- Soft cover for the lever of a hand rivet gun, where the palm presses.
- Datum: the lever's pivot axis, handles closed; x rearward, z up.
- Lever tail: an inverted steel U ending at x 221, its two bends 5.5 mm in outer radius. It is 14.1 mm wide at x 122 and 12.4 mm at the end. Its back rises from z 29 to 35, its lower edges from z 17 to 28.5. Three notches, 1 mm deep, are cut in those edges near x 191, 200 and 209.
- Lock: a 1.8 mm wire loop, 25.2 mm wide inside, crosses the top at x 209.3, z 38. The grip presses up on it with about 4 N.
- Lower handle: its top is at z 4.3 under the hand, and at most z 8.4 near x 211. The lever closes 1.5 degrees further.
- Load: up to 400 N, centred at x 175.
- Must not slide off with wet or greasy hands.
- 100,000 pieces a year.

The palm bears 400 N, so the steel U gets a TPE cover 21 mm wide and just over 100 mm long, centred on the hand. The top rises at both ends to keep the hand in place.

The pocket is smooth and 0.2 mm tight on each side. Once the grip is pushed on, the TPE swells into the lever's notches and holds. The pocket itself needs no undercut, and since the tail narrows, one long core draws out through the mouth.

The outside parts in the middle plane and falls away by 4 degrees each way for draft. Edges have a 4 mm radius for the hand.

A round groove across the top seats the lock's wire ahead of the raised rear end. At 21 mm wide, the grip leaves the loop about 2 mm on each side. The underside rises from about z 15 at the mouth to z 20 under the hand, so it clears the lower handle even at the stop.

CAD program (CadQuery, mm):

```python
"""Upper grip."""

from math import cos, radians, sin, tan
import cadquery as cq

THROUGH = 20  # to each side of the middle plane
ARM, ARM_ANGLE, PIVOT_H = 13.5, 19, 22.5
PIVOT_X = ARM * cos(radians(ARM_ANGLE))
LEVER_R = 5.5
LEVER_END = 221  # inside the grip
LEVER_PLAN = ((32, 7.8), (230, 6.1))  # x, half width
LEVER_BACK = ((114, 28.5), (230, 35.7))  # x, z
LEVER_EDGE = [(77, 9.3), (147, 21.6, 100), (LEVER_END, 28.5, 1), (LEVER_END, 45), (77, 45)]  # x, z, corner radius
GRIP_HALF, GRIP_R, GRIP_EDGE, CROWN = 10.5, 4, 1, 4
GRIP_FIT, GATE_LAND, UPPER_SLOPE = 0.2, 0.2, 4.3  # tightness a side, depth of the flat on the grip's rear end for the gate, slope of the lever's tail
UPPER = [(105, 10.5, 5), (105, 24, 5), (134, 39, 6), (143, 35.5, 14), (211, 38, 6), (226.5, 43.5, 5.5), (225.5, 27.5, 11),
         (207, 20.3, 40), (154, 20.3, 50)]  # x, z, corner radius
MOUTH_X, MOUTH_Z, MOUTH_LEAN = 122.5, 25, 20
LOCK_X = 224
LOCK_Z = 24
LOCK_WIRE = 1.8
LOCK_H, LOCK_LEAN = 36.6, 3
LOCK_SEAT = (LOCK_X - LOCK_H * sin(radians(LOCK_LEAN)) - PIVOT_X, 0, LOCK_Z + LOCK_H * cos(radians(LOCK_LEAN)) - PIVOT_H)  # its groove in the upper grip


def rounded(corners):
    """A closed wire through corners (x, y), or (x, y, radius)."""
    face = cq.Face.makeFromWires(cq.Wire.makePolygon([cq.Vector(*c[:2]) for c in corners], close=True))
    for x, y, radius in (c for c in corners if len(c) == 3):
        corner = min(face.Vertices(), key=lambda v: (v.Center() - cq.Vector(x, y)).Length)
        face = face.fillet2D(radius, [corner])
    return face.outerWire()


def slope(angle):
    """A direction that rises toward +X."""
    return cq.Vector(cos(radians(angle)), 0, sin(radians(angle)))


def beyond(origin, way):
    """A block that starts at origin and covers all of the grip that lies further along the way."""
    return cq.Workplane(cq.Plane(origin, (0, 1, 0), way)).rect(100, 100).extrude(50)


def grip_body(corners, core_slope):
    """The side outline, crowned for the mould's draft, between two flanks, with round shoulders."""
    outline = rounded(corners)
    flank = outline.offset2D(-GRIP_HALF * tan(radians(CROWN)), "intersection")[0]
    half = cq.Solid.makeLoft([outline, flank.moved(cq.Location((0, 0, GRIP_HALF)))])
    body = (
        cq.Workplane(obj=half.moved(cq.Plane.XZ().location))
        .mirror("XZ", union=True)
        .faces(">Y or <Y").edges().fillet(GRIP_R)
    )
    way = slope(core_slope)
    reach = outline.rotate(cq.Vector(0, 0, 0), cq.Vector(0, 0, 1), -core_slope).BoundingBox().xmax
    return body.cut(beyond(way * (reach - GATE_LAND), way))


def lever_pocket():
    """The tail of the lever, inset for a tight fit."""
    (x0, half0), (x1, half1) = LEVER_PLAN
    plan = (
        cq.Workplane("XY", origin=(0, 0, -80))
        .polyline([(x0, half0), (x1, half1), (x1, -half1), (x0, -half0)]).close()
        .offset2D(-GRIP_FIT, "intersection")
        .extrude(160)
    )
    form = (
        cq.Workplane("XZ", origin=(0, THROUGH, 0))
        .polyline([*LEVER_BACK, (LEVER_BACK[-1][0], -30), (LEVER_BACK[0][0], -30)]).close()
        .offset2D(-GRIP_FIT, "intersection")
        .extrude(2 * THROUGH)
        .intersect(plan)
        .faces(">Z").edges("not |Y").fillet(LEVER_R - GRIP_FIT)
    )
    core = rounded(LEVER_EDGE).offset2D(-GRIP_FIT)[0]
    side = (
        cq.Workplane("XZ", origin=(0, THROUGH, 0))
        .placeSketch(cq.Sketch().face(core))
        .extrude(2 * THROUGH)
    )
    return form.intersect(side)


MOUTH = slope(MOUTH_LEAN)

grip = (
    grip_body(UPPER, UPPER_SLOPE)
    .cut(beyond((MOUTH_X, 0, MOUTH_Z), MOUTH * -1))
    .faces(cq.selectors.ParallelDirSelector(MOUTH)).edges().fillet(GRIP_EDGE)
    .cut(lever_pocket())
    .cut(cq.Workplane("XZ", origin=LOCK_SEAT).cylinder(2 * GRIP_HALF, LOCK_WIRE / 2))
)

result = grip
```
